A folding propeller blade needs a pin to turn on. The blade's eye, bored 5.25 mm, lies with its washers in an 8 mm gap between two aluminium plates. The lower plate is 2.5 mm thick with a 5 H7 hole; the upper one is held down by a countersunk M3 × 12 screw from above, on the same axis. No spanner can reach below, where the motor's cover leaves 4.8 mm on the axis and 2.7 mm at 3.5 mm toward the shaft. At full speed the blade pulls sideways with about 500 N, centred 3.7 mm above the lower plate. The blade folds by hand and must turn freely. Each aircraft has eight, so 8,000 are needed a year.

The pin must also be the screw's nut, and must not turn while the screw is tightened from above. I turn it from free-cutting brass C360, which runs well against a plastic eye, and tap it M3 right through.

The shank is 5.02 js6. In a 5 H7 hole it is always 0.004 to 0.024 mm tight, and that press is all that stops it turning. A flange 7 mm across and 1 mm thick stops it against the plate's underside and fits above the motor's cover.

It is 10.5 mm long above the flange, through the lower plate and up to the upper one, so the blade is held at both ends. Over the 8 mm span, 500 N makes about 1 N m of bending, or 92 MPa in the brass alone, without counting the screw inside. A 0.3 mm chamfer leads it into the hole.

The model, in FreeCAD:

```python
"""Pivot bush."""

import FreeCAD as App
import Part
from FreeCAD import Vector

M3 = 3
HUB_T = 2.5
HUB_GAP = 8
BUSH_D, BUSH_L, BUSH_FLANGE_D, BUSH_FLANGE_T = 5.02, HUB_T + HUB_GAP, 7, 1  # pressed into the lower hub

bush = Part.makeCylinder(BUSH_D / 2, BUSH_L)
top_edges = [e for e in bush.Edges if abs(e.CenterOfMass.z - BUSH_L) < 1e-4]
bush = bush.makeChamfer(0.3, top_edges)
flange = Part.makeCylinder(BUSH_FLANGE_D / 2, BUSH_FLANGE_T, Vector(0, 0, -BUSH_FLANGE_T))
bush = bush.fuse(flange).removeSplitter()
hole = Part.makeCylinder(M3 / 2, BUSH_L + BUSH_FLANGE_T + 2, Vector(0, 0, -BUSH_FLANGE_T - 1))
bush = bush.cut(hole).removeSplitter()

result = bush
Part.show(result)
```
